Where a mower's wheel drive is screwed to the side of its body, splash water (IPX4) must stay out of the motor space. All sizes are from the axle's centre. On the body side a square collar ends in a wall 58 mm outside and 52.6 mm inside, with a 7.4 mm screw boss at each corner, 27.5 mm out both ways. On the other side is a flat flange, 68 mm square with 5 mm corner radii. Ribs inside the collar, reaching out to 25.5 mm from the centre lines, hold the two faces 2 mm apart when the four 3.5 mm screws are tight. Both faces are as-moulded plastic, and the joint may be opened for repair. Design the seal for that gap; 40,000 are needed a year.

The ribs fix the gap at 2 mm, so the seal only has to fill it with some pressure and follow moulded faces that aren't quite flat. Closed-cell sponge does this at low screw force. At 3 mm thick it is squeezed by a third.

The outline repeats the flange, 68 mm square with 5 mm corners. The opening is 52 mm square, which leaves 0.5 mm to the ribs, so the sponge can't get caught under them and spoil the stop. The frame is 8 mm wide and covers the whole collar wall. Its inner corners have an 8 mm radius, so that the sponge also covers the full face of each corner boss. Four 4 mm holes pass the screws, with at least 3.4 mm of sponge left round them.

A flat shape with no steps is cut from sheet in one stroke of a steel-rule die.

The model, in CadQuery:

```python
"""Axle gasket."""

import cadquery as cq

COLLAR_SCREW = 27.5
GASKET = 3
BLOCK = 68
PLATE = 46
LARGE = (2.8, 7.4, 4)


def square(size, r):
    return (
        cq.Workplane("XY")
        .rect(size, size)
        .extrude(GASKET)
        .edges("|Z")
        .fillet(r)
    )


gasket = (
    square(BLOCK, 5)
    .cut(square(PLATE + 6, 8))
    .cut(
        cq.Workplane("XY")
        .rarray(2 * COLLAR_SCREW, 2 * COLLAR_SCREW, 2, 2)
        .circle(LARGE[2] / 2)
        .extrude(GASKET)
    )
)

result = gasket
```
